Design the pinion between a gearmotor and the large gear that turns a litter box's drum. The gear has 85 teeth of module 1.5 and 20 degrees, and its axis is 76.5 mm from the motor's. Counted from the end of the motor's bush, the gear's face runs from 4 to 16 mm, and a cover closes the space at 16.8 mm. The shaft is 8 mm thick, 7 mm across its flat, and 16 mm long. Two screws' pan heads, 3.1 mm high, come within 14.4 mm of its axis. The torque reaches 4.4 N m at 7 rpm or less, in both directions, with little grease. The yearly need is 60,000.

The centre distance leaves 17 teeth, with a pitch radius of 12.75 mm and 28.5 mm over the tips. At 4.4 N m the teeth carry 345 N at the pitch circle, or 314 N near a tip. Thinned for backlash and with radial flanks below the base circle, they are 2.12 mm thick at their roots without the fillets, 3.15 mm below that force. This makes about 6 × 314 × 3.15 / (12 × 2.12²) = 110 MPa, which sintered steel bears. The shaft's flat presses harder, with roughly 120 MPa at its edge, which rules out plastic.

Pressed and sintered steel gives teeth and D-shaped bore in one stroke, without cutting. The bore has 0.03 mm of play all round. In sharp corners at the teeth's roots a load in both directions would start cracks, so these have fillets of 0.3 mm. The fillets end 0.275 mm above the root circle; the gear's tips stay 0.375 mm off it and so clear them by 0.1 mm.

The tips would pass the screw heads with less than 0.2 mm to spare, so a 3 mm hub, tapering from 15 mm, lifts the teeth to the heads' tops. With the hub against the bush the teeth still reach 0.1 mm below these, but there the heads are rounded off and over 1.5 mm away from the tips. The teeth are 13 mm wide and overlap the gear by 0.5 mm at each end. The whole is 16 mm long and is trapped between bush and cover, so it needs no screw. Each tooth is thinned by 0.25 mm for backlash.

The part in FreeCAD (millimetres):

```python
"""Pinion."""

import FreeCAD as App
import Part
from FreeCAD import Vector
from math import acos, cos, degrees, hypot, radians, sin, tan

MODULE = 1.5
PINION_TEETH = 17
BACKLASH = 0.25
PINION_ANGLE = 230
WHEEL_W = 12
SHAFT_D = 8
SHAFT_FLAT = 7


def sind(angle):
    return sin(radians(angle))


def cosd(angle):
    return cos(radians(angle))


def tand(angle):
    return tan(radians(angle))


def at_angle(r, angle):
    """The point at r from the pinion's axis; the angle runs clockwise from the y axis."""
    return Vector(r * sind(angle), r * cosd(angle), 0)


def gear_outline(teeth, backlash, tooth_at):
    """Involute spur teeth of 20 degrees, with a tooth pointing at an angle."""
    pitch_r = MODULE * teeth / 2
    base_r, tip_r, root_r = pitch_r * cosd(20), pitch_r + MODULE, pitch_r - 1.25 * MODULE

    def half_angle(r):
        involute = [tan(a) - a for a in (radians(20), acos(min(base_r / r, 1)))]
        return 90 / teeth + degrees(involute[0] - involute[1] - backlash / 2 / pitch_r)

    low_r = max(base_r, root_r)
    edges = []
    for k in range(teeth):
        middle = tooth_at + k * 360 / teeth
        rise, fall = [
            [at_angle(r, middle + s * half_angle(r)) for r in (low_r, (low_r + tip_r) / 2, tip_r)]
            for s in (-1, 1)
        ]
        root_start = at_angle(root_r, middle - half_angle(root_r))
        root_end = at_angle(root_r, middle + half_angle(root_r))
        next_root = at_angle(root_r, middle + 360 / teeth - half_angle(root_r))
        if low_r > root_r:
            edges.append(Part.LineSegment(root_start, rise[0]).toShape())
        edges.append(Part.Arc(*rise).toShape())
        edges.append(Part.LineSegment(rise[2], fall[2]).toShape())
        edges.append(Part.Arc(*reversed(fall)).toShape())
        if low_r > root_r:
            edges.append(Part.LineSegment(fall[0], root_end).toShape())
        edges.append(Part.LineSegment(root_end, next_root).toShape())
    return Part.Face(Part.Wire(edges))


def shaft(play, length):
    """The gearmotor's 8 mm shaft with its flat."""
    flat = Part.makeBox(SHAFT_D, 2, length, Vector(-SHAFT_D / 2, SHAFT_FLAT - SHAFT_D / 2 + play, 0))
    return Part.makeCylinder(SHAFT_D / 2 + play, length).cut(flat)


PINION_W = WHEEL_W + 1
PINION_HUB_D = 15
PINION_HUB_L = 3
PINION_PLAY = 0.03
PINION_ROOT = 0.3  # fillets at the teeth's roots, low enough to clear the gear's tips


def make_pinion():
    """Sintered, about z; the flat in its bore takes the torque.
    z = 0 is the teeth's end at the cover, 16.5 mm from the end of the motor's bush, and z runs toward the motor"""
    pinion = gear_outline(PINION_TEETH, BACKLASH, PINION_ANGLE - 180).extrude(Vector(0, 0, PINION_W))
    # of the edges along the teeth, the two at each root lie nearest the axis
    along = [e for e in pinion.Edges if abs(e.CenterOfMass.z - PINION_W / 2) < 0.01]
    along.sort(key=lambda e: hypot(e.CenterOfMass.x, e.CenterOfMass.y))
    pinion = pinion.makeFillet(PINION_ROOT, along[:2 * PINION_TEETH])
    hub = Part.makeCone(
        PINION_HUB_D / 2, PINION_HUB_D / 2 + PINION_HUB_L * tand(-10), PINION_HUB_L, Vector(0, 0, PINION_W)
    )
    pinion = pinion.fuse(hub).removeSplitter()
    return pinion.cut(shaft(PINION_PLAY, PINION_W + PINION_HUB_L)).removeSplitter()


result = make_pinion()
Part.show(result)
```
